On a driverless goods cart, each end of the middle shelf's 20 x 60 mm rails butts against the flat face of an upright 40 x 40 mm post, and we need the piece inside the post that draws the rail home and keeps it from twisting: eight a cart, 800 a year. The post's slot runs upright and is 8.2 mm wide through a 2.5 mm lip, then 21 mm wide down to 8 mm, narrowing to 12 mm at its floor 12.5 mm deep; the rail's end has two M5 threads, 14 mm deep, 20 mm above and below its middle, and 5 mm holes through the post let a key reach them. The shelf carries 26.3 kg, which may all bear on one corner, so a single joint must hold 260 N down the slot.

Nothing in an upright slot stops a rail from sliding down, so the joint must hold by clamping. The connector is a bar 14 mm wide, 3.5 thick and 56 long that bears 2.9 mm on each lip. Two M5 x 16 screws pass through its 5.3 mm holes, 40 apart, and 16 - 3.5 - 2.5 leaves 10 mm in the rail's threads. At 3 kN each and a friction of 0.15 they hold 900 N, against 260.

A nose 7.9 mm wide fills the 8.2 mm mouth, which centres the rail and stops it twisting. It is 2.2 mm high in a 2.5 mm lip, so the rail meets the post before it meets the nose.

The section is the same all along, so the bar is extruded in 6063, sawn and drilled. The screw heads end 8.8 mm deep, clear of the slot's floor.

CAD program (CadQuery, mm):

```python
"""Middle connector."""

import cadquery as cq

RAIL = 20
SLOT8 = dict(mouth=8.2, lip=2.5)  # 40 series light profile, slot 8
CONNECTOR_W, CONNECTOR_T, CONNECTOR_END, CONNECTOR_HOLE, CONNECTOR_PLAY = 14, 3.5, 8, 5.3, 0.3


def both(points):
    """A half outline and its mirror image about the second axis."""
    return [*points, *[(-a, b) for a, b in reversed(points)]]


def connector_section():
    """y runs into the post from behind its lips. The nose fills the mouth of slot 8: it centres the rail and keeps it from twisting."""
    nose = (SLOT8["mouth"] - CONNECTOR_PLAY) / 2
    return both([(CONNECTOR_W / 2, CONNECTOR_T), (CONNECTOR_W / 2, 0), (nose, 0), (nose, CONNECTOR_PLAY - SLOT8["lip"])])


pitch = 2 * RAIL

result = (
    cq.Workplane("YZ")
    .polyline(connector_section())
    .close()
    .extrude(pitch / 2 + CONNECTOR_END, both=True)
    .copyWorkplane(cq.Workplane("XY", origin=(0, 0, CONNECTOR_T)))
    .rarray(pitch, 1, 2, 1)
    .hole(CONNECTOR_HOLE)
)
```
